- One hand lifts a 12 kg robotic mower by this piece, at the tail: 200 N upward at the middle of the grip.
- It mounts under the flat chassis floor, 80 mm above the lawn. Datum: the floor's underside, at the line through the rear pair of threads.
- Threads: four M5, at 80 mm either side of the centreline, in pairs at 0 and 26 mm forward.
- Behind the datum line the floor ends at 15 mm and steps up by 50 mm. The body overhead ends 84 mm behind the line.
- A gloved hand needs about 50 mm in front of the grip and over it.
- The machine senses a bare hand electrically, through one of the M5 screws, so the grip must conduct and stay bare.
- Outdoors all year, in wet grass. 2,000 a year.

A bare, conducting grip that lives in wet grass points to stainless steel. A tube is comfortable to hold and needs only two bends, so I take 304 tube of 16 × 2 mm, bent to a U with a 32 mm centreline radius.

The grip's axis lies 75 mm behind the rear screws. That leaves about 52 mm to the step in front, and the tube's outer side stays just under the body's edge. The top of the tube is level with the floor, so the full 50 mm of the step is free above it.

Both ends are pressed flat to 4 mm, about 24 mm wide and 46 mm long, and take two 5.5 mm holes each. They bolt straight to the floor without brackets. At the rear hole each leg sees at most 100 N × 75 mm over 45 mm³, which is 167 MPa. The steel yields at about 205 MPa.

The part in FreeCAD (millimetres):

```python
"""Handle. A tube whose ends are pressed flat toward the chassis floor, which lies at z = 0.

x points to the tail, and the line through the rear pair of threads lies at x = 134.
"""

import math
import FreeCAD as App
import Part
from FreeCAD import Vector

CLEAR = {3: 3.4, 4: 4.5, 5: 5.5, 6: 6.6, 8: 9}
SIDES = (-1, 1)
HANDLE_D, HANDLE_WALL, HANDLE_X, HANDLE_Y, HANDLE_R, HANDLE_END_X, HANDLE_FLAT = 16, 2, 209, 80, 32, 98, 46
HANDLE_SCREWS = [(x, s * HANDLE_Y) for s in SIDES for x in (108, 134)]
YZ = App.Rotation(Vector(1, 1, 1), 120)  # x to y, y to z, z to x


def circle(d, center):
    wire = Part.Wire([Part.makeCircle(d / 2)])
    wire.Placement = App.Placement(center, YZ)
    return wire


def slot(width, height, center):
    r = height / 2
    a = width / 2 - r
    wire = Part.Wire([
        Part.LineSegment(Vector(-a, -r, 0), Vector(a, -r, 0)).toShape(),
        Part.Arc(Vector(a, -r, 0), Vector(a + r, 0, 0), Vector(a, r, 0)).toShape(),
        Part.LineSegment(Vector(a, r, 0), Vector(-a, r, 0)).toShape(),
        Part.Arc(Vector(-a, r, 0), Vector(-a - r, 0, 0), Vector(-a, -r, 0)).toShape(),
    ])
    wire.Placement = App.Placement(center, YZ)
    return wire


def holes(points, d, z0, z1):
    return [Part.makeCylinder(d / 2, abs(z1 - z0), Vector(x, y, min(z0, z1))) for x, y in points]


flat_x, flat_t = HANDLE_END_X + HANDLE_FLAT, 2 * HANDLE_WALL
round_x, flat_w, z = flat_x + 1.2 * HANDLE_D, math.pi * (HANDLE_D - HANDLE_WALL) / 2 + HANDLE_WALL, -HANDLE_D / 2

bend_x, bend_y = HANDLE_X - HANDLE_R, HANDLE_Y - HANDLE_R
mid = HANDLE_R * math.sqrt(0.5)
path = Part.Wire([
    Part.LineSegment(Vector(round_x, -HANDLE_Y, z), Vector(bend_x, -HANDLE_Y, z)).toShape(),
    Part.Arc(Vector(bend_x, -HANDLE_Y, z), Vector(bend_x + mid, -bend_y - mid, z), Vector(HANDLE_X, -bend_y, z)).toShape(),
    Part.LineSegment(Vector(HANDLE_X, -bend_y, z), Vector(HANDLE_X, bend_y, z)).toShape(),
    Part.Arc(Vector(HANDLE_X, bend_y, z), Vector(bend_x + mid, bend_y + mid, z), Vector(bend_x, HANDLE_Y, z)).toShape(),
    Part.LineSegment(Vector(bend_x, HANDLE_Y, z), Vector(round_x, HANDLE_Y, z)).toShape(),
])
start = Vector(round_x, -HANDLE_Y, z)
outer = path.makePipeShell([circle(HANDLE_D, start)], True, False)
inner = path.makePipeShell([circle(HANDLE_D - 2 * HANDLE_WALL, start)], True, False)
handle = outer.cut(inner)

ends = []
for y in (-HANDLE_Y, HANDLE_Y):
    flat = slot(flat_w, flat_t, Vector(flat_x, y, -flat_t / 2))
    ends.append(Part.makeLoft([flat, circle(HANDLE_D, Vector(round_x, y, z))], True, True))
    ends.append(Part.Face(flat).extrude(Vector(-HANDLE_FLAT, 0, 0)))
handle = handle.multiFuse(ends).removeSplitter()
handle = handle.cut(holes(HANDLE_SCREWS, CLEAR[5], 0, -flat_t))

result = handle
Part.show(result)
```
